- Carries a servo motor's rotor and is its output; 6000 rpm, 1.4 Nm peak. 3,000 a year.
- Datum: mounting face, z into the motor.
- Output: 6.35 +0/-0.013 mm, plain, to z = -20.57. A rubber seal runs on it up to z = 1.0.
- Two 8 mm bore bearings, z = 2.5 to 9.5 and 115.2 to 122.2. The front one takes thrust both ways, with a DIN 471 circlip before it.
- Rotor core and end rings: 10.5 mm bore, z = 12.5 to 93.5, slid on from the rear. Core and front ring are pressed on, the rear ring is bonded.
- Encoder hub: 6.37 mm bore, held by a set screw; its shim, 9.5 mm across, stands on a shoulder at z = 128.2. A circuit board lies at z = 137.6.
- 88 N across the output's middle, or along the shaft.
- Wash-down at the output.

The seal runs on the shaft in wash-down, so it is of stainless 420. It is centred and turned from bar, and the seats for output, bearings, core and encoder are then ground between those centres, which keeps them concentric.

Diameters step up to a 12.4 mm collar behind the front bearing. Core, end rings, rear bearing and encoder hub slide on from the rear. The bearing journals are 8.006 mm for a light press. A knurl 14.5 mm long holds the front ring and carries the torque into the core, and a ground 10.48 mm seat beyond it centres the core.

Reliefs 0.1 mm deep let the grinding wheel run out. The one before the front journal is the weak section, 6.15 mm across. With 88 N acting 11.3 mm away it bends at 88 x 11.3 / 22.8 = 44 MPa, and 1.4 Nm adds 31 MPa of shear, both low for this steel.

The rear stub is 8 mm long and ends 1.4 mm under the board.

CAD program (CadQuery, mm):

```python
"""Shaft."""

from math import radians, tan
import cadquery as cq

OUTPUT_D, OUTPUT_L = 6.345, 20.57  # 1/4 in +0/-0.013
HOUSING_END, PLATE_T = 119.5, 6.2
PLATE_END = HOUSING_END + PLATE_T
LEAD_IN = 0.5
BREAK = 0.3
BEARING_W = 7
JOURNAL_D = 8.006
LIP_T = 1.5
SEAL_FLOOR = 1
SHAFT_GROOVE_D, SHAFT_GROOVE_W, SHAFT_CLIP_T, SHAFT_CLIP_PLAY = 7.6, 0.9, 0.8, 0.03  # DIN 471 8 x 0.8; takes a push on the shaft
SPRING_ROOM = 2
FRONT_BEARING_Z = SEAL_FLOOR + LIP_T
CLIP_Z = FRONT_BEARING_Z + BEARING_W
SHAFT_CLIP_Z = FRONT_BEARING_Z - SHAFT_CLIP_PLAY - SHAFT_CLIP_T
SPRING_Z = PLATE_END - LIP_T - SPRING_ROOM
REAR_BEARING_Z = SPRING_Z - BEARING_W
STACK_Z, LAMINATIONS, LAMINATION_T = 15.5, 150, 0.5
STACK_L = LAMINATIONS * LAMINATION_T
STACK_END = STACK_Z + STACK_L
CORE_SEAT_D = 10.48
COLLAR_D = 12.4
NECK_D = 10.3
KNURL_D, KNURL_L = 10.52, 15  # before knurling, which raises it by 0.2; it carries the torque
RING_T = 3
RELIEF_W, RELIEF_DEPTH, CENTRE_D, EASE = 0.5, 0.1, 2.5, 0.15
JOURNAL_Z = SEAL_FLOOR
ROTOR_Z, ROTOR_END = STACK_Z - RING_T, STACK_END + RING_T
SHOULDER_Z, STUB_L = 2.5, 8
STUB_Z = PLATE_END + SHOULDER_Z
SHAFT_END = STUB_Z + STUB_L


def slope(angle):
    return tan(radians(angle))


def shaft_steps():
    """(diameter, from, to): output, front journal, collar, knurl, core seat, neck, rear journal, encoder stub."""
    stations = (-OUTPUT_L, JOURNAL_Z, CLIP_Z, ROTOR_Z, ROTOR_Z + KNURL_L, ROTOR_END + LEAD_IN, REAR_BEARING_Z, STUB_Z, SHAFT_END)
    return list(zip((OUTPUT_D, JOURNAL_D, COLLAR_D, KNURL_D, CORE_SEAT_D, NECK_D, JOURNAL_D, OUTPUT_D), stations, stations[1:]))


def shaft_reliefs():
    """(diameter beside it, from): where the grinding wheel or the knurl runs out."""
    return [(OUTPUT_D, JOURNAL_Z - RELIEF_W), (JOURNAL_D, CLIP_Z - RELIEF_W), (CORE_SEAT_D, ROTOR_Z), (CORE_SEAT_D, ROTOR_Z + KNURL_L),
            (JOURNAL_D, REAR_BEARING_Z), (OUTPUT_D, STUB_Z)]


def rim(body, z):
    """The widest circular edge at height z."""
    return body.edges("%CIRCLE").filter(lambda e: abs(e.Center().z - z) < 0.01).sort(lambda e: e.radius())[-1]


shaft = cq.Workplane("XY")
for d, start, end in shaft_steps():
    shaft = shaft.union(cq.Workplane("XY", origin=(0, 0, start)).circle(d / 2).extrude(end - start))

for z, size in ((-OUTPUT_L, LEAD_IN), (SHAFT_END, LEAD_IN), (STUB_Z, BREAK), (JOURNAL_Z, EASE)):
    shaft = rim(shaft, z).chamfer(size)

for root, z, width in [(SHAFT_GROOVE_D / 2, SHAFT_CLIP_Z, SHAFT_GROOVE_W), *[(d / 2 - RELIEF_DEPTH, z, RELIEF_W) for d, z in shaft_reliefs()]]:
    shaft = shaft.cut(cq.Workplane("XY", origin=(0, 0, z)).circle(COLLAR_D).circle(root).extrude(width))

for z, way in ((-OUTPUT_L, 1), (SHAFT_END, -1)):  # 60 degree centres
    centre = (
        cq.Workplane("XZ")
        .polyline([(0, z), (CENTRE_D / 2, z), (0, z + way * CENTRE_D / 2 / slope(30))])
        .close()
        .revolve(360, (0, 0, 0), (0, 1, 0))
    )
    shaft = shaft.cut(centre)

result = shaft
```
